A bearing housing and the granite slab around it must stand at exactly the same level, because a 0.04 mm oil film depends on it. This part supports both, 74 mm above a steel deck. Forty a year.

Datum: the centre of the top face, x across the slide. The housing's foot covers 140 x 120 mm (x by y). Its four M12 bolts, at (±52, ±42), reach 20 mm below the face, and its two 10 mm dowels, at (±52, 0), go 18 mm deep. The slab has a 160 mm wide opening over the part and must rest on it at both sides.

Two moving carriages, one of which dips below the face, come within 70 mm of the centre along y. The housing passes on 7.4 kN sideways, 54 mm above the face. Allow 19 kN down from the slab. Mineral oil runs over everything.

One flat top under both neighbours removes any step between two supports, so the part is a single block that reaches past the slab's opening.

It is 240 mm wide, giving the stone 40 mm of seat at each side. Even the full 19 kN presses only 2 MPa on those two strips. Along the slide it is 120 mm, the housing's own length, and clears the carriages by 10 mm.

Mild steel flat bar is sawn to length and welded to the deck. The top is machined only afterwards, since welding would pull a finished face out of level. The tapped and reamed holes follow in the same set-up: M12 threads 26 mm deep for 20 mm of bolt, and dowel holes 20 mm deep for 18 mm of dowel.

CAD program (CadQuery, mm):

```python
"""Pedestal. Carries a housing and the stone on both sides of it on one face, so that the film keeps its height."""

import cadquery as cq

BOSS_H = 74
SEAT_TAP = 26
PEDESTAL_W = 240
HOUSING_L = 120
BOLT_PITCH = (104, 84)
DOWEL_D = 10
DOWEL_DEPTH = 20
COARSE = {4: 0.7, 5: 0.8, 6: 1, 8: 1.25, 10: 1.5, 12: 1.75, 20: 2.5, 24: 3}
M = {d: (d, pitch) for d, pitch in COARSE.items()}


def row(pitch, count=2):
    return [(k - (count - 1) / 2) * pitch for k in range(count)]


HOUSING_BOLTS = [(x, y) for x in row(BOLT_PITCH[0]) for y in row(BOLT_PITCH[1])]
DOWELS = [(x, 0) for x in row(BOLT_PITCH[0])]


def tap_drill(size, depth):
    """Diameter and depth of the drilled hole under a thread."""
    d, pitch = size
    return round(d - pitch + 0.01, 1), round(depth + 2.5 * pitch)


def tapped_holes(body, points, size, depth):
    core, core_depth = tap_drill(size, depth)
    return (
        body.pushPoints(points).hole(size[0], depth)
        .pushPoints(points).hole(core, core_depth)
    )


pedestal = cq.Workplane("XY").rect(PEDESTAL_W, HOUSING_L).extrude(-BOSS_H)
pedestal = tapped_holes(pedestal, HOUSING_BOLTS, M[12], SEAT_TAP)
pedestal = pedestal.pushPoints(DOWELS).hole(DOWEL_D, DOWEL_DEPTH)

result = pedestal
```
